Two level M12 threaded rods, one 42 mm above the other, stick out over a robot's forearm and end flush. At their free ends a bracket has to carry the clamp of an 80 mm suction hose: measured from the lower rod's axis and the rods' ends, the clamp's seat is 76 mm up and its M8 screw, which comes from below, 58 mm back, with the hose's centre line 55 mm above the seat. Allow 100 N in any direction for the hose's weight and jerks, in a dry hall; 200 brackets are made each year.

An upright leg for the rods and a level shelf for the clamp make an L, so one bend in a strip does it. The blank is laser-cut from S355, bent, drilled, tumbled and zinc-plated.

The strip is 56 × 8 mm. The middle of the leg stands 18 mm in from the rods' ends, which leaves room for a nut outside it, and two 13.5 mm holes take the rods. It runs 24 mm past the lower one. The shelf points back along the rods, with a 9 mm hole 40 mm from the middle of the leg and 20 mm from its end. The clamp is screwed on before the bracket goes onto the rods: the upper rod leaves 20 mm under the shelf, and an M8 × 16 cap screw is 24 mm long with its head.

The bend has a 12 mm inner radius and starts about 7 mm above the upper hole's edge. That is less than the strip's thickness, and a hole cut in the blank would be pulled out of round, so the holes are drilled after bending. A pull of 100 N along the rods acts 89 mm above the upper rod: 8,900 N mm over the 453 mm³ left beside the hole is 20 MPa.

CAD program (CadQuery, mm):

```python
"""Outrigger end. z is up, and x points back along the rods: the lower rod's axis is at z = 74, the rods' ends are at x = -668."""

import cadquery as cq

CLEAR = {3: 3.4, 4: 4.5, 5: 5.5, 6: 6.6, 8: 9, 10: 11, 12: 13.5, 16: 17.5, 20: 22}
STRIP = (56, 8)
STRIP_BEND = 1.5
POST_TOP = 150
OUTRIGGER_END = -650
OUTRIGGER_ROD = 12
OUTRIGGER_RODS = (74, 116)
HOSE_CLAMPS = (-73, -610)


def bent_strip(path, width, thick):
    """A strip with its width along y, bent to the path (x, z) of its middle."""
    (x, bottom), (_, z), (tip, _) = path
    t = thick / 2
    corners = [(x - t, bottom), (x + t, bottom), (x + t, z - t), (tip, z - t), (tip, z + t), (x - t, z + t)]
    return (
        cq.Workplane("XZ")
        .polyline(corners)
        .close()
        .extrude(width / 2, both=True)
        .edges(cq.selectors.NearestToPointSelector((x + t, 0, z - t)))
        .fillet(STRIP_BEND * thick)
        .edges(cq.selectors.NearestToPointSelector((x - t, 0, z + t)))
        .fillet((STRIP_BEND + 1) * thick)
    )


END_PATH = [(OUTRIGGER_END, 50), (OUTRIGGER_END, POST_TOP - STRIP[1] / 2), (HOSE_CLAMPS[1] + 20, POST_TOP - STRIP[1] / 2)]

end = (
    bent_strip(END_PATH, *STRIP)
    .copyWorkplane(cq.Workplane("ZY", origin=(OUTRIGGER_END - STRIP[1] / 2, 0, 0)))
    .pushPoints([(z, 0) for z in OUTRIGGER_RODS])
    .hole(CLEAR[OUTRIGGER_ROD], STRIP[1] + 1)
    .copyWorkplane(cq.Workplane("XY", origin=(0, 0, POST_TOP)))
    .pushPoints([(HOSE_CLAMPS[1], 0)])
    .hole(CLEAR[8], STRIP[1] + 1)
)

result = end
```
